A small underwater gripper needs a pressure-tight body for its motor, good for 3 MPa of sea water outside. Distances run back from its front face. A collar plugs the front: 30 mm across for the first 9 mm, then 28 mm to a depth of 24 mm, with an O-ring 18 to 21 mm in and three M3 threads 5 mm in. The gear motor is 28 mm across and 70 mm long; its front face lies 60 mm in, with a 12 mm pilot and two M3 threads 18 mm apart. It pushes or pulls a rod with up to 500 N. Behind it go a 14 mm driver board and a rear plug that enters 20 mm: 32 mm across for its outer 8 mm, then 30 mm, with an O-ring 13.5 to 16.2 mm from the end and three M3 threads 4.5 mm from it. Two clamps, 20 mm wide with 35 mm bores, hold the body at 123 and 156 mm. Forty a year are needed.

Everything here is round and sealed, so the tube is turned from 6061 bar, bored from each end and anodised against sea water.

It is 175 mm long and 36 mm across, with a 39 mm band at the front that leaves 4.5 mm around the widened mouth. A 4 mm web stays between the two bores. The motor is screwed to its rear face, so that when the rod is pulled in, the motor bears on the web and not on its two screws.

Both mouths are 2 mm wider than their seal bores as far as the lock holes, followed by a 3.5 mm cone. The O-rings pass the holes untouched and are squeezed only on the cone.

Two seats turned to 35 mm stop the tube from sliding in its clamps. They leave the thinnest sealed wall, 2.5 mm: 3 × 35 / (2 × 2.5) = 21 MPa.

CAD program (build123d, mm):

```python
"""Gripper tube. Its axis is z, pointing forward, and its front face is at z = -32."""

import math
from build123d import *

CLEAR = {3: 3.4, 4: 4.5, 5: 5.5, 6: 6.6, 8: 9}
SIDES = (-1, 1)
LOCK_ANGLES = (90, 210, 330)
WAIST = 1  # taken off the diameter at the clamps' seats, which are thus 0.5 deep
CRADLE_T = 20
GRIP_D = 36
COLLAR_Z = (-32, 7)
COLLAR_SPIGOT = (28, -56)
COLLAR_LOCK = -37
GRIP_STEP, FRONT_MOUTH_L, REAR_MOUTH_L, GRIP_CONE = 2, 9, 8, 3.5  # each mouth is wider than its O-ring as far as the lock holes
BAND, GRIP_END, GRIP_WEB, MOTOR_BORE, MOTOR_PILOT, MOTOR_SCREW = (39, -46), -207, (-92, -88), 30, 12, 9
GRIP_CAP_LOCK = 4.5
SADDLE_Z = (-155, -188)
DOWN = (Align.CENTER, Align.CENTER, Align.MAX)
CUT = Mode.SUBTRACT


def rounded(corners, plane=Plane.XY):
    """A polygon of (x, y) or (x, y, corner radius)."""
    turn = sum(a[0] * b[1] - b[0] * a[1] for a, b in zip(corners, corners[1:] + corners[:1]))
    with BuildSketch(plane) as sketch:
        Polygon(*[c[:2] for c in (corners if turn > 0 else corners[::-1])], align=None)
        for x, y, radius in (c for c in corners if len(c) == 3):
            fillet(sketch.vertices().sort_by_distance((x, y, 0))[0], radius)
    return sketch.sketch


def half_section(outside, inside=None):
    """The section of a turned piece from its outside and its bore, as (diameter, z) with z rising."""
    inside = inside or [(0, outside[0][1]), (0, outside[-1][1])]
    return rounded([(d / 2, *rest) for d, *rest in outside + inside[::-1]], Plane.XZ)


def groove(root, z0, z1, crest):
    return half_section([(crest, z0), (crest, z1)], [(root, z0), (root, z1)])


def facing(point, way, x=None):
    """A place whose z points along way."""
    return Location(Plane(origin=point, x_dir=x, z_dir=way))


def polar(r, angle):
    return r * math.cos(math.radians(angle)), r * math.sin(math.radians(angle))


def radial(r, z, angles):
    return [facing((*polar(r, a), z), (*polar(1, a), 0)) for a in angles]


GRIP_OUT = [(GRIP_D - 1, GRIP_END), (GRIP_D, GRIP_END + 0.5), (GRIP_D, BAND[1] - 1.5), BAND, (BAND[0], COLLAR_Z[0] - 1), (BAND[0] - 2, COLLAR_Z[0])]
FRONT_MOUTH, REAR_MOUTH = COLLAR_SPIGOT[0] + GRIP_STEP, MOTOR_BORE + GRIP_STEP
GRIP_IN = [(REAR_MOUTH + 0.6, GRIP_END), (REAR_MOUTH, GRIP_END + 0.3), (REAR_MOUTH, GRIP_END + REAR_MOUTH_L), (MOTOR_BORE, GRIP_END + REAR_MOUTH_L + GRIP_CONE),
           (MOTOR_BORE, GRIP_WEB[0]), (MOTOR_PILOT, GRIP_WEB[0]), (MOTOR_PILOT, GRIP_WEB[1]), (COLLAR_SPIGOT[0], GRIP_WEB[1]),
           (COLLAR_SPIGOT[0], COLLAR_Z[0] - FRONT_MOUTH_L - GRIP_CONE), (FRONT_MOUTH, COLLAR_Z[0] - FRONT_MOUTH_L), (FRONT_MOUTH, COLLAR_Z[0] - 0.3), (FRONT_MOUTH + 0.6, COLLAR_Z[0])]
GRIP_FRONT_LOCKS = radial(BAND[0] / 2, COLLAR_LOCK, LOCK_ANGLES)
GRIP_REAR_LOCKS = radial(GRIP_D / 2, GRIP_END + GRIP_CAP_LOCK, LOCK_ANGLES)
GRIP_SEAT = GRIP_D - WAIST
GRIP_WAISTS = [(GRIP_SEAT, z - CRADLE_T / 2 - 0.1, z + CRADLE_T / 2 + 0.1) for z in SADDLE_Z]
MOTOR_SCREWS = [Pos(s * MOTOR_SCREW, 0, GRIP_WEB[1]) for s in SIDES]

with BuildPart() as tube:
    revolve(half_section(GRIP_OUT, GRIP_IN), Axis.Z)
    for waist in GRIP_WAISTS:
        revolve(groove(*waist, GRIP_D), Axis.Z, mode=CUT)
    with Locations(*GRIP_FRONT_LOCKS, *GRIP_REAR_LOCKS, *MOTOR_SCREWS):
        Cylinder(CLEAR[3] / 2, 7, align=DOWN, mode=CUT)

result = tube.part
```
